To tension the belt that drives a helicopter's mast, this piece carries the idler's post and slides along a 4 mm thick deck before it is locked from underneath. With the idler's axis at the deck's top face as datum, the deck's edge lies 2 mm inboard, and its 5.5 mm wide slot, for M5 screws and 6 mm of travel, has end centres 9 and 26 mm inboard. The post has a 10.03 mm end and a 13 mm shoulder 8 mm up, the belt pushes it outboard with 250 N at 32 mm up, a window leaves 28 mm of width, a 28 mm boss stands 40 mm inboard and 19 mm to one side, and 300 are needed yearly.

The idler's axis hangs just off the deck, so the slide has to hold the post like a short bracket. It is a bar with round ends, 16 mm wide, 39 mm long and 8 mm thick, milled from 7075. The width leaves 3 mm of metal round the post and keeps the inner end clear of the boss through the whole travel.

The post is pressed into a reamed 10 mm hole, 8 mm deep, up to its shoulder.

The slot's end centres are 17 mm apart. With 6 mm of travel, that leaves 11 mm between two M5 screws, which stand 12 and 23 mm from the post. The belt tips the slide with 250 N × 32 mm = 8 N m about the deck's edge. With the slide fully outboard, the inner screw alone would hold that with 8 N m / 18 mm = 440 N. The threads are in the slide, so the screws are reached from below.

The model, in build123d:

```python
"""Idler slide. Origin: under the idler's axis."""

from build123d import *

LEAD_IN = 0.4
SLIDE_W = 16
SLIDE_T = 8
SLIDE_SCREWS = (12, 23)
Z = Vector(0, 0, 1)


def turned(points, plane=Plane.XY, mode=Mode.ADD):
    """A revolve of (radius, height) points about the plane's normal."""
    outline = Face(Wire.make_polygon([plane.from_local_coords((r, 0, z)) for r, z in points]))
    revolve(outline, Axis(plane.origin, plane.z_dir), mode=mode)


def bore(at, way, d, depth, lead=0, point=False):
    """A hole from a face, with a lead-in chamfer, and a flat floor or a drill's point."""
    mouth = [(d / 2 + lead, 0), (d / 2, lead)] if lead else [(d / 2, 0)]
    turned([(0, 0), *mouth, (d / 2, depth), (0, depth + 0.3 * d * point)], Plane(Vector(at), z_dir=way), Mode.SUBTRACT)


with BuildPart() as slide:
    with BuildSketch(), Locations((0, SLIDE_SCREWS[1] / 2 - 1)):
        SlotCenterToCenter(SLIDE_SCREWS[1], SLIDE_W, rotation=90)
    extrude(amount=SLIDE_T)
    bore((0, 0, SLIDE_T), -Z, 10, SLIDE_T, LEAD_IN)
    with Locations(*[(0, y) for y in SLIDE_SCREWS]):
        Hole(5 / 2)

result = slide.part
```
